Each of the 18 slots in a 400 V motor's stator must be shut toward the rotor, so that no wire escapes and the path along surfaces from wire to iron is at least 3 mm. The slot's mouth is 2 mm wide; its body starts 27.2 mm from the motor's axis, 5.3 mm wide, and each flank leans outward by 10 degrees. A 0.25 mm film lines flanks and floor from that radius outward and stands 3 mm out of both ends of the 65 mm stack. The piece is drawn in lengthwise with the coil, then lives in resin at up to 130 °C, and 360,000 are used a year.

A flat strip would close the mouth but leave a short way round its edges to the iron. The wedge is therefore a channel. Its floor spans the slot, 4.8 mm wide, and its two legs lie inside the liner and overlap it by 3.5 mm, so the surface path meets the 3 mm asked for.

It is 71 mm long and ends flush with the liner, 3 mm outside the iron. Polyester film between skins of aramid paper, 0.35 mm thick in all, insulates and is stiff enough to be pushed in with the coil, while taking little room from the wire. The blanks are cut flat on a steel-rule die and folded hot, with rounded corners of 0.9 mm. The legs follow the slot's 10 degree flanks. The narrow mouth keeps the wedge from the rotor, and the wire behind it keeps it from moving outward.

CAD program (OpenSCAD, mm):

```openscad
// Slot wedge. A channel that shuts the slot's mouth; its legs lap the inside of the liner.

$fn = 96;

SHEET_T = 0.5;
SHEETS = 130;
SLOTS = 18;
STACK = SHEETS * SHEET_T;
SLOT_PITCH = 360 / SLOTS;
BORE_D = 52;
TOOTH_W = 4.2;
SLOT_FROM = 27.2;
SLOT_TO = 39.4;
FILM = 0.25;
LINER_PROUD = 3;  // 3 mm of creepage from wire to iron, at the ends and along the slot
WEDGE_T = 0.35;
WEDGE_LAP = 3.5;
WEDGE_R = 0.9;

// Between parallel teeth.
function slot_half_width(radius, inset = 0) =
    radius * tan(SLOT_PITCH / 2) - (TOOTH_W / 2 + inset) / cos(SLOT_PITCH / 2);

// The body of the slot on +X, from radius start outward, with its flanks and floor moved in by inset
// and its corners rounded to r.
module slot_outline(inset, start, r) {
    end = SLOT_TO - inset;
    offset(r = r)
        offset(delta = -r)
            polygon([
                [start, -slot_half_width(start, inset)],
                [end, -slot_half_width(end, inset)],
                [end, slot_half_width(end, inset)],
                [start, slot_half_width(start, inset)]
            ]);
}

module channel() {
    intersection() {
        difference() {
            slot_outline(FILM, SLOT_FROM, WEDGE_R);
            slot_outline(FILM + WEDGE_T, SLOT_FROM + WEDGE_T, WEDGE_R - WEDGE_T);
        }
        square([2 * (SLOT_FROM + WEDGE_LAP), BORE_D], center = true);
    }
}

module wedge() {
    linear_extrude(height = STACK + 2 * LINER_PROUD, center = true)
        channel();
}

wedge();
```
